Cartons on a robot's open deck need a low rail round them. Its line is set 45 mm above the deck, 203 mm either side of the centre line, and runs from 308 mm behind the drive axle to 333 mm ahead of it. At the front it must leave a gap for a screen column 120 mm wide. Steel posts will be welded under it, at the rear 42 and 126 mm either side of the centre. Someone may lean on the rear stretch with 500 N. The tray inside reaches 195 mm from the centre line. We make 300 robots a year, and hands hold the rail every day.

One tube bent four times makes the whole rail, with no joints for a hand to catch on. Mild steel suits both the bending and the welded posts.

I choose 15 × 1.5 mm. Between the rear posts, 84 mm apart, 500 N gives at most 500 × 84 / 4 = 10.5 N·m; over a section modulus of 196 mm³ that is 54 MPa. The tube's inner side stands at 195.5 mm, just outside the tray.

All four bends have a 65 mm centre-line radius, over four times the diameter, so one die does them all and the thin wall doesn't flatten much. The ends stop 76 mm from the centre line, 16 mm clear of the column on each side. They are cut square and left open for plugs. The tube is about 1.83 m long when straight.

CAD program (build123d, mm):

```python
"""Rail. x points forward from the drive axle, y to the left from the robot's centre line; z = 0 is the middle of the tube, 45 mm above the deck."""

from build123d import *

RAIL_D = 15
RAIL_WALL = 1.5
RAIL_R = 65
RAIL_X0, RAIL_X1, RAIL_Y, RAIL_GAP = -308, 333, 203, 76
LEFT = (0, 1, 0)


def both_sides(points):
    """An outline from its left half."""
    return [*points, *((p[0], -p[1], *p[2:]) for p in reversed(points))]


with BuildPart() as rail:
    with BuildLine() as path:
        FilletPolyline(both_sides([(RAIL_X1, RAIL_GAP), (RAIL_X1, RAIL_Y), (RAIL_X0, RAIL_Y)]), radius=RAIL_R)
    with BuildSketch(Plane((RAIL_X1, RAIL_GAP, 0), z_dir=LEFT)):
        Circle(RAIL_D / 2)
        Circle(RAIL_D / 2 - RAIL_WALL, mode=Mode.SUBTRACT)
    sweep(path=path.line)

result = rail.part
```
